- A small shelf in a drone's nose. It holds the satellite receiver with its compass high above the power leads.
- Datum: the receiver's centre, x pointing aft.
- The receiver weighs 38 g and is 48 mm across, nearly round. It sticks on with a nearly round piece of foam tape, 44 mm across, and its cable leaves aft.
- Three M3 spacers carry the shelf, at (-29, 0), (24, 16) and (24, -16). Button-head screws, 5.7 mm across the head, come from above.
- The canopy's nose is about 45 mm ahead of the centre at this height.
- Nothing magnetic may sit near the compass.
- Under a canopy outdoors, with rotor vibration.
- 300 a year.

With 38 g to carry, strength doesn't decide anything here; the compass does. Aluminium is non-magnetic, and 2 mm 5052-H32 sheet can be laser cut in one pass with no bends.

The shape follows the receiver: a 50 mm disc backs the whole of its tape. The screws can't sit under the receiver, so three ears of 6 mm radius carry the 3.4 mm holes outside it, about 29 mm from the centre. That leaves more than 1 mm between screw heads and receiver, which can stay in place while the shelf is unscrewed. Where the ears meet the disc the corners are rounded to 5 mm.

The part in build123d (millimetres):

```python
"""Satellite plate. x runs aft from the drone's centre, so the receiver's centre, the brief's datum, lies at x = -118. The underside is at z = 0."""

import math
from functools import cache
from build123d import *

CLEAR = {3: 3.4, 4: 4.5}  # clearance holes
PLATE_T = 2
SATELLITE_X = -118
SATELLITE_R = 25
SATELLITE_HOLES = [(-147, 0), (-94, 16), (-94, -16)]


@cache
def make_satellite_plate():
    with BuildPart() as plate:
        with BuildSketch() as plan:
            with Locations((SATELLITE_X, 0)):
                Circle(SATELLITE_R)
            with Locations(*SATELLITE_HOLES):
                Circle(6)
            fillet(plan.vertices().filter_by(lambda v: abs(math.hypot(v.X - SATELLITE_X, v.Y) - SATELLITE_R) < 0.01 and abs(v.Y) > 1), 5)
            with Locations(*SATELLITE_HOLES):
                Circle(CLEAR[3] / 2, mode=Mode.SUBTRACT)
        extrude(amount=PLATE_T)
    return plate.part


result = make_satellite_plate()
```
